A strut braces each front arm of the drone against its belly. I need the piece between its two end fittings, 80 a year.

Take the lower pivot as zero; the upper pivot is 230.1 mm away on the same straight line. Each fitting has a shoulder, 20 mm across, 27 mm from its pivot. From there a round stub, 13.8 mm in diameter and 20 mm long, points toward the other fitting. The stubs are bonded in, with a glue line of 0.1 mm.

In a hard climb the strut is pulled with 1.4 kN; a hard landing pushes it with about 0.4 kN. It hangs in the open, in rain and propeller wash, so keep it slim. It must not stand out beyond the shoulders.

The load runs straight along the line between the pivots, so a plain round tube does the job. I saw it from drawn 6061 tube and anodise it against the weather.

Its length is what remains between the shoulders: 230.1 − 2 × 27 = 176.1 mm. The bore of 14 mm leaves the 0.1 mm glue line round each stub.

The wall is the free choice. At 1 mm the tube is 16 mm outside, 2 mm inside the shoulders all round, and has 47 mm² of metal. The pull of 1.4 kN gives 30 MPa, about a ninth of what 6061-T6 bears before it yields. In compression a tube this short would yield, near 13 kN, before it buckled, so 0.4 kN is no concern.

There are no holes. The load enters through 20 mm of glue at each end, at under 2 MPa.

CAD program (FreeCAD, mm):

```python
"""Front stay."""

import math

import FreeCAD as App
import Part
from FreeCAD import Vector

MOTORS = {"front": (660, -1020), "side": (1120, 0), "rear": (720, 1045)}  # the right-hand three
COLLAR_X = -605
COLLAR_PIN = -49
STAY_D, STAY_WALL = 16, 1
FORK_SHOULDER = 27
ANCHOR_PIN = 30
BELLY_Z = -235
BAR_Y = 370
SIDE_ANCHOR_X = 264


def tube(d, wall, start, end):
    base = Vector(0, 0, start)
    outer = Part.makeCylinder(d / 2, end - start, base)
    inner = Part.makeCylinder(d / 2 - wall, end - start, base)
    return outer.cut(inner)


def stay_ends(station):
    """The lower and the upper pivot, measured from where the motor's axis crosses the arm's: x runs outward along the arm, z up."""
    reach = math.hypot(*MOTORS[station])
    return Vector(math.hypot(*anchor_spot(station)) - reach, 0, BELLY_Z + ANCHOR_PIN), Vector(COLLAR_X, 0, COLLAR_PIN)


def anchor_spot(station):
    x, y = MOTORS[station]
    return (BAR_Y * x / abs(y), math.copysign(BAR_Y, y)) if y else (SIDE_ANCHOR_X, 0)


station = "front"

low, high = stay_ends(station)
result = tube(STAY_D, STAY_WALL, FORK_SHOULDER, (high - low).Length - FORK_SHOULDER)
Part.show(result)
```
